We need 2,000 pipes a year to carry hot R134a gas from compressor to condenser in a benchtop centrifuge.

Take the centre of the compressor's socket mouth as the origin. The condenser's socket mouth lies 182 mm to the left and 35 mm higher, level with it from front to back. Both sockets face forward, have a bore of 6.15 mm and are 8 mm deep. The joints are brazed.

The condenser is screwed down, while the compressor stands on rubber feet and shakes, most of all when it starts and stops. The pipe has to take up that movement.

In front of the mouths there is free space for 67 mm, up to a steel guard. Lagged cold pipes cross this space 39 and 105 mm left of the origin. They reach up to 18 mm below it, and the hot pipe must not touch them.

Hot gas under pressure and brazed ends call for metal, and copper tube bends cold and brazes readily. At Ø6 x 0.8 mm it enters both 6.15 mm sockets as cut.

The pipe is a wide U. Each leg comes 37 mm forward of its socket, measured to the pipe's centre, and a sloping run joins them. The legs are parallel, so either unit can be slid onto its end in a straight line. Each has 30 mm of straight pipe, of which 8 mm sits in the socket.

The U leaves about 245 mm of pipe free between the joints. As the compressor shakes, this length bends and the legs twist, which spares the brazing. A short, direct link would pass the movement on to the condenser.

The run climbs steadily by 35 mm and passes at least 20 mm above the lagged pipes. Both bends are right angles with a radius of 15 mm, two and a half diameters.

CAD program (OpenSCAD, mm):

```openscad
// Discharge pipe. x points right, y back and z up.
// The compressor's socket mouth, the brief's origin, is at [66, 197, 150] here.
// The pipe ends 8 mm inside the sockets, at SOCKET_Y.

$fn = 96;

COIL_D = 6;
COIL_WALL = 0.8;
COMPRESSOR = [66, 282];
CONDENSER = [-116, 286];
SOCKET_Y = 205;
DISCHARGE_Z = 150;
HOT_Z = 185;
PIPE_Y = 160;
BEND_R = 15;

eps = 0.01;

run_x = COMPRESSOR[0] - CONDENSER[0];
drop = HOT_Z - DISCHARGE_Z;
span = norm([run_x, drop]);  // corner to corner, along the slope
leg = SOCKET_Y - PIPE_Y;

// A U in the XY plane: two legs along +y, with a bend at each corner.
// The legs run past their ends by extra.
module bent(d, extra = 0) {
    for (x = [0, span])
        translate([x, BEND_R - eps, 0])
            rotate([-90, 0, 0])
                cylinder(d = d, h = leg - BEND_R + eps + extra);

    translate([BEND_R - eps, 0, 0])
        rotate([0, 90, 0])
            cylinder(d = d, h = span - 2 * BEND_R + 2 * eps);

    for (bend = [[BEND_R, 180], [span - BEND_R, 270]])
        translate([bend[0], BEND_R, 0])
            rotate([0, 0, bend[1]])
                rotate_extrude(angle = 90)
                    translate([BEND_R, 0])
                        circle(d = d);
}

module pipe(d, wall) {
    difference() {
        bent(d);
        bent(d - 2 * wall, extra = 1);
    }
}

// The U tilts about y, down from the condenser to the compressor.
translate([CONDENSER[0], PIPE_Y, HOT_Z])
    rotate([0, atan2(drop, run_x), 0])
        pipe(COIL_D, COIL_WALL);
```
